At the foot of each fork leg of a youth bicycle, a fitting holds the front wheel's axle. Measure from the axle's centre and from the hub's end face, which bears on the fitting's inner side. The leg is an aluminium tube that leans back 25° from plumb as it rises. Its tip, 19 mm across, starts 22 mm above the axle, measured along the leg; 20 mm further up the leg is 20.4 mm across. The axle's end is 9 mm across and stands 4 mm out of the hub's face. A quick release clamps the outer side with a 19 mm round face. The wheel must drop out downward once the release is opened and its nut unscrewed, but not when the release is merely loose. In a hard stop each fitting takes about 490 N upward and 650 N rearward. Two go on each bicycle, 20,000 a year, in mud and rain.

A flat piece is enough, blanked from 6 mm 6061 plate so that it welds to the leg. The slot is 9.4 mm wide for the 9 mm axle, flares at its mouth and opens downward, in line with the leg. About 9 mm of plate remains on either side of it.

On the outer face a 20 mm recess, 1.2 mm deep, takes the quick release's 19 mm face. If the release works loose, that face catches on the rim of the recess and the wheel stays in. The plate is still 4.8 mm thick there. The axle's 4 mm stub ends short of the surface, so the release squeezes plate against hub and not the axle.

A tab reaches 20 mm up into the slotted leg. It narrows from 26 mm at the leg's tip to 23 mm at its own top, so about 3.5 mm stands out on each side of the tube at the tip, and 1.3 mm at the top, for the weld.

The model, in CadQuery:

```python
"""Front dropout. The rim of the recess keeps a loosened wheel in the fork.
Y runs up the leg, not plumb, and Z outward from the hub's end face."""

from math import sin, tan
import cadquery as cq

FRONT_END = 9
PLATE = 6
SLOT_PLAY = 0.4
NUT_RECESS = (20, 1.2)
TAB = 20
BLADE_FROM = 22


def outline(corners):
    """A closed outline through corners (x, y, radius)."""
    points, arcs = [cq.Vector(x, y) for x, y, r in corners], []
    for (x, y, r), before, p, after in zip(corners, points[-1:] + points, points, points[1:] + points[:1]):
        u, v = (before - p).normalized(), (after - p).normalized()
        half = u.getAngle(v) / 2
        arcs.append((p + u * (r / tan(half)), p + (u + v).normalized() * (r / sin(half) - r), p + v * (r / tan(half))))
    last = arcs[-1][2]
    wire = cq.Workplane("XY").moveTo(last.x, last.y)
    for start, middle, end in arcs:
        wire = wire.lineTo(start.x, start.y).threePointArc((middle.x, middle.y), (end.x, end.y))
    return wire.close()


def axle_slot(d, depth, flare):
    r, top = (d + SLOT_PLAY) / 2, d / 2 + 0.05
    return [(-r - flare, -depth, 2), (-r, -depth / 2, 4), (-r, top, r - 0.05), (r, top, r - 0.05), (r, -depth / 2, 4), (r + flare, -depth, 2)]


FRONT_DROPOUT = [(-14, -13, 4), *axle_slot(FRONT_END, 13, 1), (14, -13, 4), (14, 10, 20), (11.5, BLADE_FROM + TAB, 2),
                 (-11.5, BLADE_FROM + TAB, 2), (-14, 10, 20)]

d, deep = NUT_RECESS
recess = cq.Workplane("XY").workplane(offset=PLATE - deep).circle(d / 2).extrude(deep)

result = outline(FRONT_DROPOUT).extrude(PLATE).cut(recess)
```
